Design the rear cover of a servo motor. It keeps water off the encoder (IP67) and carries the signal connector on top.

Datum: the joint plane and the shaft's axis. The bracket in front has a centring ring 106.6 mm across that enters the cover by 2.2 mm, and three M4 threads on a 129 mm circle at 30°, 150° and 270°, with up at 90°. A gasket lies in the joint, with a 9 mm stop washer round each screw.

The encoder is 58 mm across and, with its plug, reaches 30 mm in. Its wires are folded above it, out to 45 mm from the axis.

The connector has a 38.1 mm square flange, four M3 screws 29.4 mm apart with seals under their heads, and a 28.5 mm body. It reaches 14 mm below the flange. The gasket face for it is 75.7 mm above the axis.

Room: 60 mm rearward. Yearly need: 2,000.

The connector's flange sets the depth. At 38.1 mm square it just fits on a cover 38.4 mm deep, which also clears the encoder.

A can of 112 mm with walls of 2.5 mm suits die casting in A380, with 1° of draft outside and 1.7° inside. Its mouth is 107 mm, so it slips over the centring ring with 0.2 mm all round.

The connector stands on a tower 41 mm wide that is open to the can, so the wires rise straight into it. The tower's deck is 5.2 mm thick for the M3 threads. They may run through, because seals lie under the screw heads. Only the joint and the deck are faced, and the deck is bored to 29 mm.

Three lugs, each a boss on a narrow web, take the M4 screws outside the can, so these holes never open into the dry side. The core forms them.

The model, in CadQuery:

```python
"""Encoder cover."""

import math
import cadquery as cq

COVER_H = 38.4
COVER_D = 112
COVER_WALL = 2.5
COVER_EDGE = 4
COVER_DRAFT, CORE_DRAFT = 1, 1.7
TOWER_W, TOWER_TOP, TOWER_DECK = 41, 75.7, 5.2
COVER_PCD, COVER_ANGLE, LUGS, LUG_W, LUG_WEB, LUG_H, LUG_HOLE = 129, 30, 3, 11, 4.5, 26, 4.6
SIGNAL = dict(flange=38.1, holes=29.4, hole=3.2, thread=31.75, high=22, rear=28.5)  # shell 20, 1 1/4-18 UNEF
SOCKET_THREAD = 3
SIGNAL_BORE = 29


def tan(degrees):
    return math.tan(math.radians(degrees))


def cover_lug():
    """Each is a boss on a web."""
    r = COVER_PCD / 2
    profile = (
        cq.Sketch()
        .push([(r, 0)])
        .circle(LUG_W / 2)
        .reset()
        .push([(r - LUG_W / 2, 0)])
        .rect(LUG_W, LUG_WEB)
        .reset()
        .clean()
        .vertices(cq.selectors.BoxSelector((COVER_D / 2, -LUG_W, -1), (r, LUG_W, 1)))
        .fillet(1)
        .reset()
    )
    return cq.Workplane("XY").placeSketch(profile).extrude(LUG_H, taper=COVER_DRAFT)


def is_root(edge):
    """The upright edges where the tower and the lugs meet the can."""
    middle = edge.positionAt(0.5)
    return (
        abs(edge.tangentAt(0.5).z) > 0.9
        and 0.9 * COVER_D < 2 * math.hypot(middle.x, middle.y) < COVER_D
        and abs(middle.y) > 1
    )


def cover_outside(deck):
    """The cover's outer body: a can, the tower for the receptacle, up to y = deck at its foot, and three lugs."""
    top = COVER_D / 2 - COVER_H * tan(COVER_DRAFT)
    half_section = (
        cq.Sketch()
        .polygon([(0, 0), (COVER_D / 2, 0), (top, COVER_H), (0, COVER_H), (0, 0)])
        .vertices(cq.selectors.NearestToPointSelector((top, COVER_H, 0)))
        .fillet(COVER_EDGE)
        .reset()
    )
    outside = cq.Workplane("XZ").placeSketch(half_section).revolve(360, (0, 0, 0), (0, 1, 0))
    foot = cq.Sketch().rect(TOWER_W, deck).vertices().fillet(1.5).reset()
    tower = cq.Workplane("XY", origin=(0, deck / 2, 0)).placeSketch(foot).extrude(COVER_H, taper=COVER_DRAFT)
    outside = outside.union(tower)
    lug = cover_lug()
    for i in range(LUGS):
        outside = outside.union(lug.rotate((0, 0, 0), (0, 0, 1), COVER_ANGLE + i * 360 / LUGS))
    return outside.edges().filter(is_root).fillet(1)


def cover_room():
    """What the core forms: the can's and the tower's inside, and the lugs' holes."""
    high, bore = COVER_H - COVER_WALL, COVER_D - 2 * COVER_WALL
    depth = TOWER_TOP - TOWER_DECK
    mouth = (
        cq.Sketch()
        .push([cq.Location(cq.Vector(0, 0, 0), cq.Vector(0, 0, 1), 90)])
        .circle(bore / 2)
        .reset()
        .push([(0, depth / 2)])
        .rect(TOWER_W - 2 * COVER_WALL, depth)
        .reset()
        .clean()
        .vertices()
        .fillet(3)
        .reset()
    )
    room = (
        cq.Workplane("XY")
        .placeSketch(mouth)
        .extrude(high, taper=CORE_DRAFT)
        .faces(">Z")
        .edges()
        .fillet(1.5)
    )
    holes = (
        cq.Workplane("XY")
        .polarArray(COVER_PCD / 2, COVER_ANGLE, 360, LUGS)
        .circle(LUG_HOLE / 2 + LUG_H * tan(CORE_DRAFT))
        .extrude(LUG_H, taper=CORE_DRAFT)
    )
    return room.union(holes)


DECK_STOCK = 1.2

deck = cq.Plane(origin=(0, TOWER_TOP, COVER_H / 2), xDir=(0, 0, 1), normal=(0, 1, 0))
stock = cq.Workplane(deck).rect(2 * COVER_H, 2 * TOWER_W).extrude(2 * DECK_STOCK)
bore = cq.Workplane(deck).circle(SIGNAL_BORE / 2).extrude(-2 * TOWER_DECK)
threads = (
    cq.Workplane(deck)
    .rarray(SIGNAL["holes"], SIGNAL["holes"], 2, 2)
    .circle(SOCKET_THREAD / 2)
    .extrude(-2 * TOWER_DECK)
)

result = cover_outside(TOWER_TOP + DECK_STOCK).cut(stock).cut(cover_room()).cut(bore).cut(threads)
```
